The motor barrel in a spray robot's elbow is open at one end, and this part closes it against solvent and overspray while holding in purge air at up to 5 kPa. From the barrel's mouth face, the bore is 124 mm, the rim's outside is 149.8 mm, and three M4 threads, 10 mm deep, are spaced evenly on a 137 mm circle; a 1 mm rubber gasket lies on the rim and is squeezed to about 0.8 mm. Fitters take it off from outside to reach the motor, which ends well inside the barrel, and the yearly need is 300.

Air pushes with only 5000 × π / 4 × 0.124² = 60 N, so casting and sealing set the walls, not strength. At 300 a year a sand pattern is cheap, and A356 fills a 5 mm crown and sides of about 6 mm.

The cap continues the barrel's outline with about 3° of draft, stands 36 mm high and has a 9 mm rounded edge. A spigot 3 mm deep and 123.8 mm across finds the bore by hand, with 0.1 mm of play a side; the gasket does the sealing, so no closer fit is needed.

The screws would be long if they ran through the full height. Instead three notches, 10 mm wide, are milled down to seats 7 mm thick. They open to the side, so a straight cutter and a plain hexagon key both reach them. The casting is thickened behind each notch to keep the wall closed.

CAD program (CadQuery, mm):

```python
"""Elbow cap.

z points out of the barrel. z = 0 is the cap's face on the gasket, about 0.8 mm out from the barrel's mouth face.
"""

import math
import cadquery as cq

STOCK = 2
LEAD_IN = 0.5
DRAFT = math.tan(math.radians(1.1))
CLEARANCE = 4.5

# Elbow
RADIUS = 77
END = 110
MOUTH = 62
CAP = 36
CAP_PCD = 137
NOTCH = 10

# Cap
WALL = 5
EDGE = 9
SPIGOT = 3
PLAY = 0.2
SEAT = 7


def ring(pcd, count=3):
    return cq.Workplane("XY").polarArray(pcd / 2, 0, 360, count)


def turned(*section):
    """A round body about z; its section runs through (diameter, z) corners."""
    points = [(d / 2, z) for d, z in section]
    return cq.Workplane("XZ").polyline(points).close().revolve(360, (0, 0, 0), (0, 1, 0))


def block(x, width, z, corner):
    """A box between two x and two z, centred on y, with round upright edges."""
    return (
        cq.Workplane("XY")
        .box(x[1] - x[0], width, z[1] - z[0], centered=(False, True, False))
        .translate((x[0], 0, z[0]))
        .edges("|Z")
        .fillet(corner)
        .val()
    )


cap_radius = RADIUS - END * DRAFT

outside = 2 * cap_radius
form = (
    turned((0, -SPIGOT - STOCK), (outside + 0.4, -SPIGOT - STOCK), (outside - 4, CAP), (0, CAP))
    .faces(">Z")
    .edges()
    .fillet(EDGE)
)

mouth, room = 2 * (MOUTH - 4), 2 * (cap_radius - WALL - 2)
boss = block((-NOTCH / 2 - 9, 20), NOTCH + 8, (4, CAP), 7)
core = (
    turned((0, -25), (mouth, -25), (mouth, 4), (room, 12), (room - 2, CAP - WALL), (0, CAP - WALL))
    .faces(">Z")
    .edges()
    .fillet(EDGE - 3)
    .cut(ring(CAP_PCD + 10).eachpoint(lambda loc: boss.moved(loc)))
)

spigot = 2 * MOUTH - PLAY
below = turned(
    (0, -10),
    (2 * RADIUS, -10),
    (2 * RADIUS, 0),
    (spigot, 0),
    (spigot, LEAD_IN - SPIGOT),
    (spigot - 2 * LEAD_IN, -SPIGOT),
    (0, -SPIGOT),
)
notch = block((-NOTCH / 2, 30), NOTCH, (SEAT, CAP + 1), NOTCH / 2 - 0.01)

result = (
    form.cut(core)
    .cut(below)
    .cut(ring(CAP_PCD).eachpoint(lambda loc: notch.moved(loc)))
    .cut(ring(CAP_PCD).circle(CLEARANCE / 2).extrude(SEAT))
)
```
